- Keeps two linear ball bushings apart inside the housing of a sliding carriage, so that each stays at its own end.
- The housing's bore is 108 mm long, closed by a retaining plate at each end. It is 32 mm in diameter; in half of the housings it is drawn out sideways by 1 mm each way.
- Each bushing is 42 mm long, with a 32 mm outside diameter.
- A 20 mm hardened shaft runs through all of them and must not be marked.
- It slides in by hand before the bushings.
- The only load is a bushing's tendency to creep along the bore.
- Dry hall with some dust; the bushings have their own wipers.
- 160 a year.

Two bushings take 84 of the bore's 108 mm, which leaves 24 mm. The spacer is 23.8 mm long, so the end plates close on the housing and don't squeeze the bushings.

It carries next to nothing, and a plain ring does the job. Acetal rod is turned, drilled and parted in one chucking. It can't mark the shaft or the bore if it shifts.

The outside is 31.8 mm, an easy slide in the 32 mm bore. With the shaft central, the 24 mm hole clears it by at least 1.9 mm in a round bore and 0.9 mm in a drawn-out one, and leaves a wall of 3.9 mm to bear on the bushings' ends. One outer rim has a 0.5 mm chamfer to start it into the bore.

The model, in build123d:

```python
"""Bush spacer."""

from build123d import *

LEAD = 0.5  # lead-in chamfer of one outer rim
BUSH_D, BUSH_L = 32, 42  # LM20UU ball bushing
HOUSING_L = 108
SPACER_L, SPACER_BORE = HOUSING_L - 2 * BUSH_L - 0.2, 24
UP = (Align.CENTER, Align.CENTER, Align.MIN)
SPACER_D = BUSH_D - 0.2

with BuildPart() as spacer:
    Cylinder(SPACER_D / 2, SPACER_L, align=UP)
    chamfer(spacer.edges().filter_by(GeomType.CIRCLE).group_by(Axis.Z)[-1], LEAD)
    Hole(SPACER_BORE / 2)

result = spacer.part
```
